- Job: stiffen the edge of an access port in the steel drum that carries a spacecraft on its turntable.
- Drum: outside radius 452 mm, wall 6 mm, axis upright. The port is a round hole of 115.6 mm with a radial axis.
- A steel liner tube of 114 mm outside diameter stands in the hole. Its outer end lies 455 mm from the drum's axis and is welded there.
- Room: at one port, a 10 mm cable hole has its centre 130 mm above the port's axis and must stay open.
- Load: the drum carries 846 kg, standing still or turning slowly. It has four such ports at one height.
- Indoors, in a clean hall.
- Needed: 4 a year.

The load is small: 8.3 kN on the wall left between the ports is about 0.6 MPa. The part therefore only has to stiffen a cut edge, not replace all the lost metal.

I use a ring of 3 mm S235, laser-cut and rolled to lie on the drum's 452 mm radius. Mild steel welds to drum and liner without special care. With 3 mm its outer face comes to 455 mm, level with the liner's end above and below the port, so one weld can join the two.

The hole is 116 mm, which leaves 1 mm round the liner. The outside is 210 mm, so the band is 47 mm wide and its rim stays 20 mm from the edge of the cable hole. It gives back 94 × 3 = 282 mm² of the 694 mm² that the port removes. Short flats at both sides let the blank start square in the rolls.

CAD program (CadQuery, mm):

```python
"""Port doubler."""

import math
import cadquery as cq

DRUM_R = 452
DRUM_PORT_D = 114
DOUBLER_D = 210
DOUBLER_T = 3

half = math.degrees(math.asin((DOUBLER_D / 2 - 0.5) / (DRUM_R + DOUBLER_T)))  # short flats start it square in the rolls
rolled = (
    cq.Workplane("XZ")
    .center(DRUM_R + DOUBLER_T / 2, 0)
    .rect(DOUBLER_T, 2 * DOUBLER_D)
    .revolve(2 * half, (-DRUM_R - DOUBLER_T / 2, 0, 0), (-DRUM_R - DOUBLER_T / 2, 1, 0))
    .rotate((0, 0, 0), (0, 0, 1), -half)
)
ring = (
    cq.Workplane("YZ", origin=(DRUM_R - 30, 0, 0))
    .circle(DOUBLER_D / 2)
    .circle(DRUM_PORT_D / 2 + 1)
    .extrude(60)
)

outer_skin = max(rolled.faces("%CYLINDER").vals(), key=lambda f: f.Area())
skin = outer_skin.intersect(ring.val()).Faces()[0]
doubler = skin.thicken(-DOUBLER_T)

result = cq.Workplane(obj=doubler)
```
